This housing joins a robot's lower arm to its rolling forearm. Origin on the elbow axis; x along it, y forward, z up; mm.
- Elbow motor from the left, flange at x 35: spigot 110, four M8 on 145, 166 over corners.
- Its gear meshes in a greased reducer from the right, seat at x 101: pilot 160, twelve M8 on 175.
- Roll reducer from the front, axis z 140, seat y 190: body 140, 40 deep, twelve M6 on 158.
- Roll motor's plate at x −104, z 140, against y 108 from behind: four M4, 40 × 75; belt at y 126.
- Stop faces at radius 108 to 133, 38 past the radii at 112° and −130° from y toward z; 8.5 kN.
- The lower arm sweeps that ring from x 88, and everything from x 122.
- An air tube and two cables, plugs up to 20 across, enter from below; the cables end at a 96 × 34 × 34 junction block inside.
- The air leaves by an M16 × 1.5 gland on top, at x −44, y 14, z 206; the gripper's signals by an M12 × 1.5 gland on the right, at x 84, y −78, z 130; the roll motor's two leads by a grommet for a 22 hole in the left wall, at y −72, z 102.
- A saddle for tube and cables seats at radius 108, −45° from y toward z: two M5, at x 7 and 49.
- Peaks: elbow 1,029 N m, roll seat 710 N m.
- Light; coolant mist; 300 a year.

The housing hangs on the arm's end and has deep rooms on four sides, so I cast it in A356 in sand, with cores. At 300 a year a pattern pays and a die doesn't.

A drum of 108 mm radius holds the elbow drive. It tapers to the right by the casting's draft, and so clears the sweeping ring from x 88. It ends at x 119, 3 mm short of the arm. The motor sits in a cup, 35 mm inside the drum. Its bore and the reducer's are cut in one set-up 0.02 mm over nominal, because they set the gear mesh. Their threads are blind, to keep the grease in.

Twelve M8 at 20 kN hold 12 × 20 × 0.15 × 87.5 = 3,150 N m by friction, three times the peak.

Above the drum stands a box with 7 mm walls, open at the rear for the junction block. A 44 × 26 mm spout lets the plugs through. Both stop lugs grow out of the drum.

The model, in CadQuery:

```python
"""Elbow housing."""

import math
import cadquery as cq

ELBOW_OFFSET = 140
ELBOW_RANGE = (-80, 160)
PITCH = {3: 0.5, 4: 0.7, 5: 0.8, 6: 1, 8: 1.25, 10: 1.5, 12: 1.75, 16: 2}
TAP_DRILL = {3: 2.5, 4: 3.3, 5: 4.2, 6: 5, 8: 6.8, 10: 8.5, 12: 10.2, 16: 14}
CLEARANCE = {3: 3.4, 4: 4.5, 5: 5.5, 6: 6.6, 8: 9, 10: 11, 12: 13.5, 16: 18}
DRILL_POINT = 140
DRAFT, BLEND = 1.2, 5  # of castings: degrees, and the radius where two shapes meet
STOCK = 3  # on cast faces that are machined
LEAD_IN = 0.5
PILOT_PLAY, MESH_PLAY = 0.1, 0.02  # on a bore over 100: milled, and fine-bored to the middle of H7 where it centres a gear mesh
ZERO_PIN = 4  # each axis but the shoulder has a hole in either link, and a gauge with two pins enters both at its zero
FINE_PITCH = 1.5  # of cable glands and bulkhead fittings
TOOLING_HOLE = 6.6  # holds a casting down on the machine
BLOCK_SCREWS = [(-20, 0), (20, 0)]  # of the junction blocks

MAIN_MOTOR = {"corner": 166, "pcd": 145, "screw": 8, "spigot": 110}  # corner: diameter across the flange's corners
ELBOW_REDUCER = {"od": 190, "pilot": 160, "seat": 66, "flange_end": 84, "pcd": 175}  # seat: the case's flange bears here
CASE_START = 56
CASE_SCREWS = 12
MOTOR_WALL = 22
BELT_PITCH = 5
PULLEY_TEETH, ROLL_PULLEY_TEETH = 26, 44
ROLL_BELT = 77
PLATE_SIZE = (62, 88)
PLATE_THICK = 6
PLATE_SLOTS = (40, 75)
OVERRUN = 1  # degrees from the end of the range to the stop
BUFFER = (48, 22, 18)
EAR_R = (108, 133)
EAR_HALF = 21
EAR_ANGLE = 31
ELBOW_R, CUP_R, ELBOW_END = 108, 97, 119
ELBOW_MOTOR_X, ELBOW_MOTOR_TURN = 35, 25
ROLL_BOX = (-68, 70), (-68, 180), (0, 208), (62, 199), (84, 162), (84, 112), (52, 68), (0, 64)
LID_Y = -108
ELBOW_WALL = 7
LID_STOCK = 11  # the casting stands on it, clear of the stop lug, while its nose is cut
BELT_CASE_X, BELT_CASE_Y, BELT_CASE_HALF = -152, (108, 152), 47
NOSE_R, NOSE_Y = 88, 190
NOSE_BARREL, PULLEY_ROOM = [(50, 88), (78, 114, 12), (78, 164, 8), (NOSE_R, 172, 3)], 62  # radius and y, from the root; radius
ELBOW_LUG_X, LUG_END = (60, 84), 116  # where the upper and the rear lug begin, and where both end
ROLL_BLOCK_AT, ROLL_BLOCK_GRIP = (10, -16, 184), 16  # under the roof
GREASE_PLUGS = (63, 202), (44, 227)  # x, angle
HOSE_PORT = -44, 14
SADDLE_ANGLE = -45
SADDLE_X = 28
SADDLE_SCREWS = [(-21, 0), (21, 0)]
PORT_X, PORT_R, PORT_ANGLE, PORT_OUT = 37, 122, 25, 14  # where the air tube and the cables enter: the mouth stands so far out along the tangent
PORT_SIZE, PORT_CORNER, PORT_FRAME, PORT_SCREWS = (44, 26), 9, (74, 40), [(-30, 0), (30, 0)]  # their plugs pass with 6 to spare

ROLL_REDUCER = {"pcd": 158, "screw": 6, "body": 140, "ends": (-40, 26)}  # z = 0 on the seat, output toward +z
ROLL_INPUT_Z = -48


def facing(origin, normal, x=None):
    """A plane that looks along normal."""
    x = x or ((0, 1, 0) if normal[0] else (1, 0, 0))
    return cq.Plane(cq.Vector(origin), cq.Vector(x), cq.Vector(normal))


def lifted(plane, distance):
    """The plane, moved along its normal."""
    return cq.Plane(plane.origin + plane.zDir * distance, plane.xDir, plane.zDir)


def polar(r, angle):
    return r * math.cos(math.radians(angle)), r * math.sin(math.radians(angle))


def circle_of(count, pcd, start=0):
    return [polar(pcd / 2, start + 360 * k / count) for k in range(count)]


def corners(width, height, x=0, y=0):
    return [(x + i * width / 2, y + j * height / 2) for i, j in ((-1, -1), (1, -1), (1, 1), (-1, 1))]


def pitch_radius(teeth):
    return teeth * BELT_PITCH / (2 * math.pi)


def belt_centres(belt, first, second):
    free = (belt - (first + second) / 2) * BELT_PITCH
    return (free + math.sqrt(free**2 - 8 * (pitch_radius(first) - pitch_radius(second)) ** 2)) / 4


UP, RIGHT, LEFT, FRONT, BACK = (0, 0, 1), (1, 0, 0), (-1, 0, 0), (0, 1, 0), (0, -1, 0)
ELBOW_DRIVE = facing((ELBOW_MOTOR_X, 0, 0), RIGHT, (0, *polar(1, ELBOW_MOTOR_TURN - 90)))
ROLL_CENTRES = belt_centres(ROLL_BELT, PULLEY_TEETH, ROLL_PULLEY_TEETH)
ROLL_DRIVE = facing((-ROLL_CENTRES, BELT_CASE_Y[0] - PLATE_THICK, ELBOW_OFFSET), FRONT)
ROLL_SEAT = facing((0, NOSE_Y, ELBOW_OFFSET), FRONT)

CENTRE = [(0, 0)]
MOUTH = 0.01  # each hole's tool stands so far out of the metal


def holes(plane, spots, profile):
    """Tools for equal holes at spots of a plane that looks out of the metal, each turned from (r, z)."""
    tool = cq.Workplane("XZ").polyline(profile).close().revolve(360, (0, 0), (0, 1)).val()
    return cq.Workplane(plane).pushPoints(spots).eachpoint(lambda place: tool.moved(place), True)


def drill_end(d, depth):
    return [(d / 2, -depth), (0, -depth - d / 2 / math.tan(math.radians(DRILL_POINT / 2)))]


def drilled(plane, spots, d, depth):
    return holes(plane, spots, [(0, MOUTH), (d / 2, MOUTH), *drill_end(d, depth)])


def stepped(plane, spots, d, under, drill, depth):
    """A drilled hole that is wider down to under."""
    return holes(plane, spots, [(0, MOUTH), (d / 2, MOUTH), (d / 2, -under), (drill / 2, -under), *drill_end(drill, depth)])


def tapped(plane, spots, m, thread, depth=None, fine=False):
    drill = m - FINE_PITCH if fine else TAP_DRILL[m]
    return stepped(plane, spots, m, thread, drill, depth or thread + 2 * PITCH[m])


def seat(plane, d, depth, lead_in=LEAD_IN):
    """A bore with a flat floor."""
    r = d / 2
    return holes(plane, CENTRE, [(0, MOUTH), (r + lead_in + MOUTH, MOUTH), (r, -lead_in), (r, -depth), (0, -depth)])


def pilot_bore(plane, d, depth):
    """For a reducer's output, or the body of a belt-driven one."""
    return seat(plane, d + PILOT_PLAY, depth)


def mesh_bore(plane, d, depth, lead_in=1):
    """For the spigot of a large motor, or of the reducer that its gear meshes in."""
    return seat(plane, d + MESH_PLAY, depth, lead_in)


def faced(plane, d, above=STOCK, spots=CENTRE):
    """Takes off what stands above the plane."""
    return cq.Workplane(plane).pushPoints(spots).circle(d / 2).extrude(above)


def zero_hole(point, way):
    return stepped(facing(point, way, RIGHT), CENTRE, ZERO_PIN, 5, ZERO_PIN - 0.1, 6)


def outline(points, plane):
    """A closed wire through (u, v), or (u, v, radius) where the corner is rounded."""
    face = cq.Face.makeFromWires(cq.Wire.makePolygon([cq.Vector(p[0], p[1], 0) for p in points], close=True))
    for u, v, radius in (p for p in points if len(p) == 3):
        face = face.fillet2D(radius, cq.selectors.NearestToPointSelector((u, v, 0)).filter(face.Vertices()))
    return cq.Workplane(plane).newObject([face.outerWire().moved(cq.Location(plane))]).toPending()


def rounded(points, radius):
    return [(u, v, radius) for u, v in points]


def turned(profile, plane):
    """A body of revolution about the plane's normal through (r, z)."""
    body = outline(profile, facing((0, 0, 0), BACK)).revolve(360, (0, 0), (0, 1))
    return cq.Workplane(obj=body.val().moved(cq.Location(plane)))


def disc(d, plane, at=(0, 0)):
    return cq.Workplane(plane).moveTo(*at).circle(d / 2)


def round_boss(d, length, plane, edge=0, draft=DRAFT):
    """A round boss that tapers along the plane's normal, with its far edge rounded."""
    far = d / 2 - length * math.tan(math.radians(draft))
    rim = (far, length, edge) if edge else (far, length)
    return turned([(0, 0), (d / 2, 0), rim, (0, length)], plane)


def drafted(section, length, edge):
    """A boss that tapers along x, with its far edge rounded."""
    near = section.val()
    far = near.offset2D(-abs(length) * math.tan(math.radians(DRAFT)), "intersection")[0]
    boss = cq.Solid.makeLoft([near, far.moved(cq.Location(cq.Vector(length, 0, 0)))])
    return cq.Workplane(obj=boss).faces(">X" if length > 0 else "<X").edges().fillet(edge)


def joined(body, boss):
    """The union of both, with the edges selected where they meet."""
    before = cq.Compound.makeCompound([*body.edges().vals(), *boss.edges().vals()])
    return body.union(boss).edges().filter(lambda e: cq.Vertex.makeVertex(*e.positionAt(0.5).toTuple()).distance(before) > 0.01)


def motor_seat(drive):
    """The spigot bore and the threads for a large motor; these are blind, so that no grease passes the O-ring by."""
    face = facing(drive.origin, drive.zDir * -1, drive.xDir)
    return (
        mesh_bore(face, MAIN_MOTOR["spigot"], MOTOR_WALL + 1),
        tapped(face, circle_of(4, MAIN_MOTOR["pcd"], 45), MAIN_MOTOR["screw"], 15),
    )


def case_seat(drive, reducer):
    """The pilot bore and the threads for a cycloidal reducer's case."""
    face = lifted(drive, reducer["seat"])
    return (
        mesh_bore(face, reducer["pilot"], reducer["seat"] - CASE_START + 1),
        tapped(face, circle_of(CASE_SCREWS, reducer["pcd"], 15), 8, 18),
    )


def gear_room(reducer, wall, belly):
    """The cored room between motor and reducer, with stock on its bores; a belly of that radius keeps the wall round it even."""
    spigot, room, end = MAIN_MOTOR["spigot"] / 2 - STOCK, reducer["pilot"] / 2 - STOCK, reducer["flange_end"] + 8
    return [(0, -8), (spigot, -8), (spigot, wall), (belly, wall, 5), (belly, wall + 16, 5), (room, wall + 20, 3), (room, end), (0, end)]


ELBOW_ZERO_ANGLE = -25
ELBOW_MOTOR_FACE = faced(facing(ELBOW_DRIVE.origin, LEFT), MAIN_MOTOR["corner"] + 6)
ELBOW_MOTOR_BORE, ELBOW_MOTOR_THREADS = motor_seat(ELBOW_DRIVE)
ELBOW_LIP = seat(lifted(ELBOW_DRIVE, ELBOW_REDUCER["flange_end"]), ELBOW_REDUCER["od"] + 2, ELBOW_REDUCER["flange_end"] - ELBOW_REDUCER["seat"])
ELBOW_CASE_BORE, ELBOW_CASE_THREADS = case_seat(ELBOW_DRIVE, ELBOW_REDUCER)
NOSE_FACE = faced(ROLL_SEAT, 2 * NOSE_R + 4)
NOSE_BORE = pilot_bore(ROLL_SEAT, ROLL_REDUCER["body"], 1 - ROLL_REDUCER["ends"][0])
NOSE_THREADS = tapped(ROLL_SEAT, circle_of(12, ROLL_REDUCER["pcd"], 15), ROLL_REDUCER["screw"], 13)
LID = facing((0, LID_Y, 0), BACK)
LID_THREADS = tapped(LID, [(-58, 80), (-58, 172), (0, 198), (56, 190), (75, 158), (75, 116), (46, 79)], 4, 9)
ROLL_PLATE_LAND = facing((-ROLL_CENTRES, BELT_CASE_Y[0], ELBOW_OFFSET), BACK)
ROLL_PLATE_THREADS = tapped(ROLL_PLATE_LAND, corners(*PLATE_SLOTS), 4, 10.5)
BELT_COVER_LAND = facing((0, BELT_CASE_Y[1], ELBOW_OFFSET), FRONT)
BELT_COVER_X = -NOSE_R - 4
BELT_COVER_THREADS = tapped(BELT_COVER_LAND, corners(40, 78, x=-121), 4, 9)
ROLL_PLATE_X = -ROLL_CENTRES + PLATE_SIZE[0] / 2 + 2
GREASE_THREADS = [
    tapped(facing((x, *polar(ELBOW_R - 0.8, a)), (0, *polar(1, a)), RIGHT), CENTRE, 8, 18, depth)
    for (x, a), depth in zip(GREASE_PLUGS, (21, 58))
]
BELT_CASE_HOLES = drilled(facing((0, BELT_CASE_Y[1] + 6, ELBOW_OFFSET), FRONT), [(-112, side * 41) for side in (-1, 1)], TOOLING_HOLE, 57)
SADDLE_THREADS = tapped(facing((SADDLE_X, *polar(ELBOW_R, SADDLE_ANGLE)), (0, *polar(1, SADDLE_ANGLE)), RIGHT), SADDLE_SCREWS, 5, 12.5)
HOSE_SEAT = facing((*HOSE_PORT, 206), UP)
HOSE_SPOT = faced(HOSE_SEAT, 26)
HOSE_THREAD = tapped(HOSE_SEAT, CENTRE, 16, 14, 32, fine=True)
SIGNAL_THREAD = tapped(facing((ROLL_BOX[4][0], -78, 130), RIGHT), CENTRE, 12, 11, fine=True)
ROLL_BLOCK_TOP = lifted(facing(ROLL_BLOCK_AT, UP), ROLL_BLOCK_GRIP)
ROLL_BLOCK_SPOTS = faced(ROLL_BLOCK_TOP, 10, 8, BLOCK_SCREWS)
ROLL_BLOCK_HOLES = drilled(ROLL_BLOCK_TOP, BLOCK_SCREWS, CLEARANCE[4], ROLL_BLOCK_GRIP + 1)
DRUM_ZERO = zero_hole((ELBOW_END - 9, *polar(ELBOW_R - 2, ELBOW_ZERO_ANGLE)), (0, *polar(1, ELBOW_ZERO_ANGLE)))
NOSE_ZERO = zero_hole((0, NOSE_Y - 7, ELBOW_OFFSET + NOSE_R), UP)
LEAD_PORT = (-72, 102), 22  # in the left wall, for the roll motor: y and z, diameter
HARNESS_PORT = lifted(facing((PORT_X, *polar(PORT_R, PORT_ANGLE)), (0, *polar(1, PORT_ANGLE - 90)), RIGHT), PORT_OUT)  # under the front wall; y points to the elbow axis
PORT_THREADS = tapped(HARNESS_PORT, PORT_SCREWS, 5, 11.5)


def roll_box(inset, y):
    box = outline(rounded(ROLL_BOX, 16), facing((0, y, 0), BACK))
    return box.offset2D(-inset) if inset else box


def elbow_outside():
    back, front = BELT_CASE_Y
    elbow = round_boss(2 * ELBOW_R, ELBOW_END, facing((0, 0, 0), RIGHT), 2)
    box = roll_box(0, LID_Y - LID_STOCK).extrude(-(back + 5 + LID_STOCK - LID_Y))
    elbow = joined(elbow, box).sort(lambda e: e.Length())[-1].fillet(BLEND)
    belt_case = outline(rounded(corners(front - back + 10, 2 * BELT_CASE_HALF + 6, (back + front) / 2, ELBOW_OFFSET), 6), facing((0, 0, 0), RIGHT))
    elbow = joined(elbow, drafted(belt_case, BELT_CASE_X, 2.5)).fillet(BLEND)
    nose = [(0, NOSE_BARREL[0][1]), *NOSE_BARREL, (NOSE_R, NOSE_Y + STOCK), (0, NOSE_Y + STOCK)]
    elbow = elbow.union(turned(nose, lifted(ROLL_SEAT, -NOSE_Y)))
    elbow = elbow.union(outline(rounded(corners(*PORT_FRAME), 5), HARNESS_PORT).extrude(-56))  # spout for the harness
    # stop lugs, each with a face that lies flat on its buffer
    face = EAR_HALF + BUFFER[2] - 1
    for end, side, start in zip(ELBOW_RANGE, (1, -1), ELBOW_LUG_X):
        lug = [(EAR_R[0] - 18, side * face), (EAR_R[1] - 3, side * face, 3), (EAR_R[1] - 15, side * (face + 17), 5), (EAR_R[0] - 38, side * (face + 30))]
        boss = drafted(outline(lug, facing((start, 0, 0), RIGHT)), LUG_END - start, 2)
        elbow = elbow.union(boss.rotate((0, 0, 0), (1, 0, 0), EAR_ANGLE - end + side * OVERRUN))
    return joined(elbow, round_boss(34, 28, facing((*HOSE_PORT, 180), UP), draft=2)).fillet(BLEND)


def elbow_rooms():
    back, front = BELT_CASE_Y
    wall_x = ROLL_BOX[0][0] - 6
    bore = ROLL_REDUCER["body"] / 2 - STOCK
    belt_room = [(BELT_CASE_X + 9, ELBOW_OFFSET - 30, 12), (0, ELBOW_OFFSET - 40), (0, ELBOW_OFFSET + 40), (BELT_CASE_X + 9, ELBOW_OFFSET + 30, 12)]
    reducer_room = [
        (0, back - NOSE_Y - 12),
        (27, back - NOSE_Y - 12),
        (27, back - NOSE_Y + 6),
        (PULLEY_ROOM, back - NOSE_Y + 6, 8),
        (bore, ROLL_INPUT_Z - 1),
        (bore, 8),
        (0, 8),
    ]
    return (
        roll_box(ELBOW_WALL, LID_Y + 14).extrude(-(back - 22 - LID_Y))
        .union(roll_box(ELBOW_WALL + 8, LID_Y - 16).extrude(-38))
        .cut(disc(2 * ELBOW_R - 4, facing((0, 0, 0), RIGHT)).extrude(100, both=True))
        .cut(outline(rounded(corners(92, 40, *ROLL_BLOCK_AT[:2]), 6), facing((0, 0, ROLL_BLOCK_AT[2]), UP)).extrude(30))
        .union(disc(LEAD_PORT[1], facing((wall_x, 0, 0), RIGHT), LEAD_PORT[0]).extrude(20))
        .union(outline(rounded(corners(*PORT_SIZE), PORT_CORNER), lifted(HARNESS_PORT, 1)).extrude(-76))
        # belt case and the reducer's bore
        .union(outline(belt_room, facing((0, back + 7, 0), BACK)).extrude(-(front - back - 14)))
        .union(outline(rounded(corners(38, 54, -120, ELBOW_OFFSET), 12), facing((0, front - 10, 0), BACK)).extrude(-20))
        .union(disc(54, lifted(ROLL_DRIVE, -4)).extrude(20))
        .union(turned(reducer_room, ROLL_SEAT))
        # motor cup and gear room
        .union(round_boss(2 * CUP_R + 2, ELBOW_MOTOR_X - 2 - wall_x, facing((wall_x, 0, 0), RIGHT), 6, 0.6))
        .union(turned(gear_room(ELBOW_REDUCER, MOTOR_WALL, ELBOW_R - 14), ELBOW_DRIVE))
    )


elbow = elbow_outside().cut(elbow_rooms())
elbow = elbow.cut(roll_box(-2, LID_Y).extrude(LID_STOCK + 1))
for land, edge in ((facing((0, BELT_CASE_Y[0], ELBOW_OFFSET), BACK), ROLL_PLATE_X), (BELT_COVER_LAND, BELT_COVER_X)):
    elbow = elbow.cut(cq.Workplane(land).center(edge - 50, 0).rect(100, 120).extrude(12))
for tools in (
    ELBOW_MOTOR_FACE, ELBOW_MOTOR_BORE, ELBOW_MOTOR_THREADS, ELBOW_LIP, ELBOW_CASE_BORE, ELBOW_CASE_THREADS, NOSE_FACE, NOSE_BORE, NOSE_THREADS,
    LID_THREADS, ROLL_PLATE_THREADS, BELT_COVER_THREADS, BELT_CASE_HOLES, SADDLE_THREADS, *GREASE_THREADS, HOSE_SPOT, HOSE_THREAD, SIGNAL_THREAD,
    ROLL_BLOCK_SPOTS, ROLL_BLOCK_HOLES, PORT_THREADS, DRUM_ZERO, NOSE_ZERO,
):
    elbow = elbow.cut(tools)

result = elbow
```
